This is the hollow shaft on which a robot's head turns 45° to each side. Heights are from the upper face of the upper bearing.

Two 6805 bearings (25 bore, 7 wide) sit at −7 to 0 and −37 to −30; the shaft must hold their inner rings together. A gear of 28 bore, hub from 9 to 32, slides on from below with a 4 × 4 × 16 key centred at 19, and passes up to 4 N m. The neck's base plate rests at 84. It has a 26.2 hole and four M4 screws on a 40 circle, which reach 8 below that face.

A cable plug of 12 × 8 must pass through the middle, then three leads of 3 mm beside its own. A cover with a 70 hole is lowered over the shaft later.

Someone may push the head with 70 N, 231 up. Indoors, 200 a year.

Bearing seats, gear seat and plate face must run true to one axis, so the sleeve is turned from 6061-T6 bar, with its seats finished on the tailstock before it is drilled through. The bore is 19 mm; the plug measures 14.4 mm across its corners.

The 70 N push makes about 16 N m at the upper bearing. There the tube is 25 over 19 mm, and the stress is 16 MPa.

The diameter grows upwards so that parts go on from below: 25 mm for the bearings, 28 for the gear, then a 32 mm shoulder that stops the gear at 32. A shoulder at 0 and a circlip groove under the lower bearing hold both rings. The keyway leaves 2 mm of wall.

The top flange is 52 mm across and 8 mm thick, tapped for the four screws and small enough for the cover's hole. A 26 mm spigot centres the plate.

The part in CadQuery (millimetres):

```python
"""Neck sleeve. z is the height above the floor: the upper face of the upper bearing lies at z = 1346."""

import math
import cadquery as cq

NECK_SCREW_Z = 1434
PLATE_T = 4
PLATE_TOP = 1350
NECK_BORE = 19
NECK_BARREL_Z = 1306
GEAR_Z = 1368
GEAR_W = 10
GEAR_HUB_Z = 1355
SPIDER_T = 8


def sin(a):
    return math.sin(math.radians(a))


def cos(a):
    return math.cos(math.radians(a))


def ring(r, count, first=0):
    return [(r * cos(first + 360 * k / count), r * sin(first + 360 * k / count)) for k in range(count)]


def chamfered(profile, c=0.5):
    """A turned piece's half section (r, z), anticlockwise, with its outer corners broken; a third number gives a corner its own chamfer."""
    out = []
    for k, point in enumerate(profile):
        before, p, after = (cq.Vector(*q[:2]) for q in (profile[k - 1], point, profile[(k + 1) % len(profile)]))
        a, b, size = (p - before).normalized(), (after - p).normalized(), point[2] if len(point) > 2 else c
        broken = p.x > 0 and size and a.cross(b).z > 0.99
        out += [(round(q.x, 4), round(q.y, 4)) for q in ((p - a * size, p + b * size) if broken else (p,))]
    return out


PLATE_UNDER = PLATE_TOP - PLATE_T
KEY = (4, 16)
SPIDER_Z = NECK_SCREW_Z - SPIDER_T / 2
YOKE_BOLTS = ring(20, 4, 45)
SLEEVE_SEAT = 28
SLEEVE_CLIP = NECK_BARREL_Z + 3
SLEEVE_GROOVE = (SLEEVE_CLIP - 1.3, SLEEVE_CLIP)  # DIN 471, 25
NECK_SLEEVE = chamfered([(NECK_BORE / 2, SLEEVE_CLIP - 5, 1), (12.48, SLEEVE_CLIP - 5), (12.48, SLEEVE_GROOVE[0], 0), (11.95, SLEEVE_GROOVE[0]),
                         (11.95, SLEEVE_CLIP), (12.5, SLEEVE_CLIP, 0),
                         (12.5, PLATE_UNDER), (13.5, PLATE_UNDER, 0.2), (13.5, PLATE_TOP), (13.99, PLATE_TOP + 1),
                         (13.99, GEAR_Z + GEAR_W), (16, GEAR_Z + GEAR_W), (16, SPIDER_Z - 8),
                         (26, SPIDER_Z - 8), (26, SPIDER_Z),
                         (13, SPIDER_Z), (13, SPIDER_Z + 4), (NECK_BORE / 2, SPIDER_Z + 4, 1)])
GEAR_KEY_Z = GEAR_HUB_Z + 10
GEAR_KEY_FLOOR = SLEEVE_SEAT / 2 - 2.5

sleeve = cq.Workplane("XZ").polyline(NECK_SLEEVE).close().revolve(360, (0, 0), (0, 1))
bolt_holes = cq.Workplane("XY", origin=(0, 0, SPIDER_Z)).pushPoints(YOKE_BOLTS).circle(4 / 2).extrude(-8)
keyway = cq.Workplane("YZ", origin=(GEAR_KEY_FLOOR, 0, GEAR_KEY_Z)).slot2D(KEY[1], KEY[0], 90).extrude(4)

result = sleeve.cut(bolt_holes).cut(keyway)
```
